Body of a spring balancer for 15 kg tools. Datum: spindle axis at the cover joint; x right, y rearward, z up, in mm.

- Cover: spigot Ø177.5 × 2.5; M5 screws, R94, at 30/150/270°.
- Stop pins: Ø10, radial, same angles, y20, tips R84.8, clamped by M5 screws from behind. A rotating pin sweeps R87.5 there.
- Drum: flange R84, y35–45; cone R78.2 at y62.5 to R43.1 at y102. Slack 4 mm rope must stay on it.
- Rope: leaves downward at x45, y96 when wound in, and wanders to x76, y61 over its 1.5 m travel; Ø35 buffer stops at z−58. Its drum anchor needs side access.
- Spindle tail: Ø12, y131–141; wheel Ø30, y115–131.
- Worm, along x: y123, z−23.5; journals Ø8 and Ø23.5; thrust face x−18.
- Swivel shaft: Ø12, x38.5, y60; head Ø20×4 under z89; hook foot z98.5.
- Lock pin: Ø9.8, stem Ø6, x0, z30; Ø2.5×35 handle rests at y136 or y142, 60° apart.
- Safety link: 8 mm wire.
- Load 147 N; proof 1,470 N; catching blow 4 kN (estimate); indoors; 20,000 yearly.

The worm's bearings, the spindle's rear bearing, guide, hook boss and lugs all belong to one body, and 20,000 a year pays for a die, so I cast it in aluminium A380 and bore the fits afterwards.

The wall is about 3 mm and follows the drum's cone at 2.1 to 2.7 mm. A 4 mm rope cannot slip through that gap. Round the foot of the hook boss and down along the window the cone is 6 mm thick, because the hook's load passes there into the back wall.

The swivel's head bears under 8.5 mm of metal. At 1,470 N its ring of 195 mm² presses with 7.5 MPa. The pocket for the head opens to the rear, and its lower corners have 8 mm radii to ease the stress.

The side window gives access to the rope's anchor. Each lug has one M5 thread right through: the cover bolt enters from the front and the stop pin's set screw from the rear. The chain's eye has a 13 mm bore with wide chamfers.

The part in CadQuery (millimetres):

```python
"""Housing."""

from math import cos, hypot, radians, sin, sqrt, tan
import cadquery as cq


def slope(angle):
    return tan(radians(angle))


DRAFT, CAST_R = 1.5, 0.8
END_PLAY = 0.3
M5 = 5
M5_CORE = 4.2
RIM_R, WALL = 92, 3
KNEE_R, KNEE_Y = 90.5, 56
BACK_R, BACK_Y = 46, 107.5  # the cone lies closer to the drum than the rope is thick, and keeps a slack rope in its groove
MOUTH_R, FLOOR_Y = RIM_R - WALL, BACK_Y - WALL
PAD_RISE = 1.5  # the pads in front of hook boss and guide are drafted toward the cover
LUG_ANGLES, BOLT_R = (30, 150, 270), 94
LUG_TIP_R, LUG_TIP_W, LUG_FLARE, LUG_L = 102.5, 17, 16, 35
EYE_X, EYE_Z, EYE_R, EYE_BORE, EYE_T, EYE_CHAMFER = -12.5, 101.5, 14.5, 13, 11, 2
HOOK_X, HOOK_Y, BOSS_R, BOSS_TOP = 38.5, 60, 18, 97.5
SEAT_Z, SEAT_W, SEAT_ROOM, SEAT_CORNER_R = 89, 22, 31, 8
GUSSET_T, GUSSET_R, GUSSET_X, GUSSET_Z = 3, 83, 14, 5  # the cone is thicker round the foot of the hook boss and down along the window
WINDOW_Y, WINDOW_X, WINDOW_TOP, WINDOW_FLARE, BROW_L = 19, 40, 31, 17, 40
GUIDE_TOP, GUIDE_BOTTOM, GUIDE_X, GUIDE_Y, GUIDE_KNEE_Y, BEAD_R = -28, -58, 95, 45, 58, 3.5
GUIDE_BACK_X, GUIDE_INNER_X, GUIDE_BACK_Y = 48, 27, 110.5  # the rope runs clear when 15 kg tilt the housing by 7 degrees
GUIDE_EDGE, GUIDE_EDGE_CUT = ((39.5, 99, -30), (69.5, 53.5, -55)), 2.5  # where the guide's slot breaks into the cone
BOX_W, BOX_TOP, BOX_BOTTOM, BOX_Y, BOX_SIDE = 48, 19.5, -39.5, 139, 6.5
JOURNAL_BOSS_D, JOURNAL_BOSS_Y = 20, 141
LOCK_Z, LOCK_BOSS_D, LOCK_BORE, LOCK_BORE_Y = 30, 18, 10, 133
LOCK_SLOT_Y, LOCK_NOTCH_Y, LOCK_BOSS_Y, LOCK_TURN = 136, 142, 144, 60
STOP_PIN_Y = 20
STOP_PIN_D = 10
STOP_PIN_L = 17.5
WORM_MODULE, WHEEL_TEETH, WORM_PITCH_D, WORM_Y = 1.5, 18, 20, 123
WORM_Z = -(WORM_PITCH_D + WORM_MODULE * WHEEL_TEETH) / 2
WHEEL_W = 16
TAIL_D = 12
WORM_BORE = 23.5
WORM_TIP_BORE = 8
WORM_SEAT_X = -18
LOCK_STEM_D = 6
HANDLE_D = 2.5
SWIVEL_D = 12
SWIVEL_PLAY = 0.3


def across(y):
    """The plane at depth y, seen from the front: its x is x, its y is z."""
    return cq.Plane.named("XZ", (0, y, 0))


def rounded(corners):
    """A polygon from (x, y) or (x, y, corner radius)."""
    points = [c[:2] for c in corners]
    outline = cq.Sketch().polygon(points + points[:1])
    for x, y, r in [c for c in corners if len(c) == 3]:
        outline = outline.vertices(cq.selectors.NearestToPointSelector((x, y, 0))).fillet(r).reset()
    return outline


def revolved(corners, plane="XZ"):
    """A round body from its section, as (radius, place along the axis); the axis is the plane's y."""
    return cq.Workplane(plane).placeSketch(rounded(corners)).revolve(360, (0, 0, 0), (0, 1, 0))


def prism(corners, plane, length, taper=0):
    """A polygon on a plane, drawn out along the plane's normal."""
    return cq.Workplane(plane).placeSketch(rounded(corners)).extrude(length, taper=taper)


def peg(d, y0, y1, x=0, z=0, taper=0):
    """A round peg from depth y0 to y1 that narrows by its draft."""
    section = [(0, y0), (d / 2, y0), (d / 2 - abs(y1 - y0) * slope(taper), y1), (0, y1)]
    return revolved(section, "XY").translate((x, 0, z))


def drilled(plane, d, start, end):
    """The room that a twist drill leaves on its way down the plane's y."""
    return revolved([(0, start), (d / 2, start), (d / 2, end), (0, end - 0.3 * d)], plane)


def around(body, angle):
    """A body turned about the housing's axis to its lug."""
    return body.rotate((0, 0, 0), (0, 1, 0), -angle)


def lug_outline(root_r):
    root_w = LUG_TIP_W / 2 + (LUG_TIP_R - root_r) * slope(LUG_FLARE)
    return [(root_r, -root_w), (LUG_TIP_R, -LUG_TIP_W / 2, 3), (LUG_TIP_R, LUG_TIP_W / 2, 3), (root_r, root_w)]


def guide_outline(inset=0):
    """The rope guide from above, or the slot in it."""
    slant = inset * (sqrt(2) - 1)
    return [(69.5 + inset, GUIDE_Y + inset), (GUIDE_X - 0.4 - inset, GUIDE_Y + inset), (GUIDE_X - inset, GUIDE_KNEE_Y - slant),
            (GUIDE_BACK_X - slant, GUIDE_BACK_Y - inset), (GUIDE_INNER_X + 1.8 * inset, GUIDE_BACK_Y - inset)]


def guide_relief():
    """Cuts the knife edge between the guide's slot and the cone back to a blunt lip."""
    rear, front = [cq.Vector(*p) for p in GUIDE_EDGE]
    along, cut = front - rear, GUIDE_EDGE_CUT
    edge = cq.Plane(rear, cq.Vector(-along.y, along.x, 0), along)
    lip = prism([(0.3, -cut), (1.3, cut), (-WALL, cut), (-WALL, -cut)], edge, along.Length)
    return lip.intersect(peg(2 * MOUTH_R - 1, 0, BACK_Y, taper=DRAFT))


def housing_room():
    """The inside of the housing, with the pockets for worm gear and lock pin."""
    pocket_w = BOX_W / 2 - BOX_SIDE
    low, high = BOX_BOTTOM + WALL, BOX_TOP - WALL
    pocket = (
        prism([(-pocket_w, low, 3), (pocket_w, low, 3), (pocket_w, high, 10), (-pocket_w, high, 10)],
              across(FLOOR_Y), FLOOR_Y - BOX_Y + WALL, DRAFT)
        .cut(peg(JOURNAL_BOSS_D, BOX_Y, WORM_Y + WHEEL_W / 2 + END_PLAY, taper=3))
        .faces(">Y").edges().fillet(CAST_R)
    )
    return (
        revolved([(0, 0), (MOUTH_R + 0.5, 0), (MOUTH_R, 0.7), (KNEE_R - WALL, KNEE_Y - 1, 4), (BACK_R - 1.5, FLOOR_Y, 2), (0, FLOOR_Y)], "XY")
        .union(pocket)
        .union(peg(LOCK_BORE - 0.6, FLOOR_Y, LOCK_BORE_Y - 0.5, z=LOCK_Z, taper=1.5))
        .union(guide_relief())
    )


def window():
    """The opening at the rope's side, which widens toward the rear."""
    fall = slope(1)
    return prism([(WINDOW_Y, GUIDE_TOP, 2), (BOX_Y, GUIDE_TOP - (BOX_Y - WINDOW_Y) * fall), (BOX_Y, WINDOW_TOP + WINDOW_FLARE + 1.5),
                  (KNEE_Y, WINDOW_TOP + WINDOW_FLARE), (BROW_L, WINDOW_TOP + 0.5), (WINDOW_Y, WINDOW_TOP, 2)],
                 cq.Plane.named("YZ", (WINDOW_X, 0, 0)), LUG_TIP_R)


def boss_tongue():
    """The room in front of the hook boss, into which the die's core reaches back."""
    half = BOSS_R + 0.5 + HOOK_Y * slope(DRAFT)
    return prism([(HOOK_X - half, 45), (HOOK_X + half, 45), (HOOK_X + half, 140), (HOOK_X - half, 140)], across(0), -HOOK_Y, DRAFT)


def boss_gusset():
    """A thicker patch of the cone, which leads the hook's load round the swivel's pocket and the window into the back wall."""
    rise = (KNEE_R - BACK_R) / (BACK_Y - KNEE_Y)
    foot_r = BACK_R + GUSSET_T * hypot(1, rise)
    cone = revolved([(0, KNEE_Y), (KNEE_R - 1.5, KNEE_Y), (GUSSET_R, BACK_Y - (GUSSET_R - foot_r) / rise, 6), (foot_r, BACK_Y, 3), (0, BACK_Y)], "XY")
    return cone.intersect(prism([(GUSSET_X, GUSSET_Z), (RIM_R, GUSSET_Z), (RIM_R, BOSS_TOP), (GUSSET_X, BOSS_TOP)],
                                across(KNEE_Y), KNEE_Y - BACK_Y - 1, 3))


def housing_casting():
    """The housing as it leaves the die; its axis is y."""
    housing = revolved([(0, 0), (RIM_R, 0), (KNEE_R, KNEE_Y, 6), (BACK_R, BACK_Y, 3), (0, BACK_Y)], "XY")
    # Hook boss on its pad
    pad = revolved([(0, 0), (RIM_R + 0.2, 0), (RIM_R + 0.2 + PAD_RISE, HOOK_Y), (0, HOOK_Y)], "XY")
    housing = housing.union(pad.intersect(boss_tongue()))
    boss = revolved([(0, 30), (BOSS_R, 30), (BOSS_R, BOSS_TOP - 0.7, 5), (1, BOSS_TOP), (0, BOSS_TOP)])
    housing = housing.union(boss.translate((HOOK_X, HOOK_Y, 0)))
    housing = housing.union(boss_gusset())
    # Rope guide on its pad, with a bead along each edge
    guide_pad = prism([(0, GUIDE_BOTTOM), (GUIDE_X, GUIDE_BOTTOM), (GUIDE_X, GUIDE_TOP), (0, GUIDE_TOP)], across(0), -GUIDE_Y - 1)
    housing = housing.union(pad.intersect(guide_pad))
    outline = guide_outline()
    housing = housing.union(prism([outline[0], (*outline[1], 1.5), (*outline[2], 3), *outline[3:]],
                                  cq.Plane.named("XY", (0, 0, GUIDE_TOP)), GUIDE_BOTTOM - GUIDE_TOP, 1))
    knee = cq.Vector(outline[2][0] - 2, outline[2][1] - 1, 0)
    back = cq.Vector(outline[3][0] + 2, outline[3][1] - 5, 0)
    along = back - knee
    length = along.Length
    for z in (GUIDE_BOTTOM + BEAD_R + 0.5, GUIDE_TOP - BEAD_R - 1):
        plane = cq.Plane(knee + cq.Vector(0, 0, z), cq.Vector(along.y, -along.x, 0), cq.Vector(0, 0, 1))
        housing = housing.union(revolved([(0, -3), (BEAD_R, -3, 3), (BEAD_R, length, 3), (0, length)], plane))
    # Worm box and lock boss
    housing = (
        housing
        .union(prism([(-BOX_W / 2, BOX_BOTTOM, 8), (BOX_W / 2, BOX_BOTTOM, 8), (BOX_W / 2, BOX_TOP, 14), (-BOX_W / 2, BOX_TOP, 14)],
                     across(BACK_Y), BACK_Y - BOX_Y, 1))
        .union(peg(JOURNAL_BOSS_D, BOX_Y, JOURNAL_BOSS_Y, taper=5))
        .union(peg(LOCK_BOSS_D + 1, BACK_Y, LOCK_BOSS_Y, z=LOCK_Z, taper=1))
        .union(prism([(-6, BOX_TOP - 2), (6, BOX_TOP - 2), (6, LOCK_Z), (-6, LOCK_Z)], across(BACK_Y), BACK_Y - LOCK_BORE_Y, 1))
        .cut(peg(LOCK_BORE, LOCK_BOSS_Y, LOCK_SLOT_Y, z=LOCK_Z, taper=3))
    )
    for angle, floor in ((0, LOCK_SLOT_Y), (-LOCK_TURN, LOCK_NOTCH_Y)):
        slot = (
            cq.Workplane("XZ", origin=(0, floor, LOCK_Z))
            .transformed(rotate=(0, 0, angle))
            .rect(LOCK_BOSS_D + 2, HANDLE_D + 0.7)
            .extrude(floor - LOCK_BOSS_Y, taper=-2)
        )
        housing = housing.cut(slot)
    housing = housing.cut(window()).cut(swivel_pocket())
    # A round brow over the window
    brow_z = WINDOW_TOP + BEAD_R - 0.5
    brow = revolved([(0, 0), (BEAD_R + 0.7, 0), (BEAD_R, BROW_L + 1, 3), (0, BROW_L + 1)], "XY")
    housing = housing.union(brow.translate((sqrt((RIM_R - 0.5) ** 2 - brow_z**2), 0, brow_z)))
    # Lugs and safety eye
    for angle in LUG_ANGLES:
        housing = housing.union(around(housing_lug(), angle))
    c, s = cos(radians(10)), sin(radians(10))
    eye = (
        cq.Workplane("XZ", origin=(EYE_X, 0, EYE_Z))
        .moveTo(EYE_R * c, EYE_R * s)
        .threePointArc((0, EYE_R), (-EYE_R * c, EYE_R * s))
        .lineTo(-EYE_R * c - 22 * s, EYE_R * s - 22 * c)
        .lineTo(EYE_R * c + 22 * s, EYE_R * s - 22 * c)
        .close()
        .extrude(-EYE_T, taper=DRAFT)
    )
    housing = housing.union(eye).cut(eye_hole()).cut(housing_room())
    for pin in lug_cores(0, LUG_L / 2) + lug_cores(LUG_L, LUG_L / 2):
        housing = housing.cut(pin)
    return housing.cut(guide_slot())


def housing_lug():
    lug = prism(lug_outline(MOUTH_R - 3), "XY", LUG_L, 1).faces(">Z").edges().fillet(2)
    return lug.rotate((0, 0, 0), (1, 0, 0), -90)


def lug_cores(y0, y1):
    return [around(peg(M5_CORE - 0.2, y0, y1, x=BOLT_R, taper=1.5), angle) for angle in LUG_ANGLES]


def swivel_pocket():
    """The swivel's head lies in a pocket that opens to the rear"""
    left, right, low = HOOK_X - SEAT_W / 2, HOOK_X + SEAT_W / 2, SEAT_Z - SEAT_ROOM
    return prism([(left, low, SEAT_CORNER_R), (right, low, SEAT_CORNER_R), (right, SEAT_Z, 1), (left, SEAT_Z, 1)],
                 across(HOOK_Y - SEAT_W / 2), -50, -0.6)


def eye_hole():
    r = EYE_BORE / 2
    return revolved([(0, 0), (r + EYE_CHAMFER, 0), (r, EYE_CHAMFER), (r + 0.3, EYE_T - EYE_CHAMFER),
                     (r + EYE_CHAMFER, EYE_T), (0, EYE_T)], "XY").translate((EYE_X, 0, EYE_Z))


def guide_slot():
    return prism([(*c, 2) for c in guide_outline(WALL + 0.5)], cq.Plane.named("XY", (0, 0, GUIDE_BOTTOM)), GUIDE_TOP - GUIDE_BOTTOM, 1)


housing = housing_casting()
holes = [peg(TAIL_D, WORM_Y, JOURNAL_BOSS_Y), peg(LOCK_BORE, FLOOR_Y, LOCK_BORE_Y, z=LOCK_Z),
         peg(LOCK_STEM_D + 0.2, LOCK_BORE_Y, LOCK_BOSS_Y, z=LOCK_Z),
         revolved([(0, -BOX_W), (WORM_TIP_BORE / 2, -BOX_W), (WORM_TIP_BORE / 2, 0),
                   (WORM_BORE / 2, 0), (WORM_BORE / 2, BOX_W), (0, BOX_W)], "YX").translate((WORM_SEAT_X, WORM_Y, WORM_Z)),
         drilled("XZ", SWIVEL_D + SWIVEL_PLAY, BOSS_TOP, SEAT_Z).translate((HOOK_X, HOOK_Y, 0))]
for angle in LUG_ANGLES:
    stop_pin = drilled("YX", STOP_PIN_D + 0.2, LUG_TIP_R, LUG_TIP_R - STOP_PIN_L).translate((0, STOP_PIN_Y, 0))
    holes += [around(peg(M5, 0, LUG_L, x=BOLT_R), angle), around(stop_pin, angle)]
for hole in holes:
    housing = housing.cut(hole)

result = housing
```
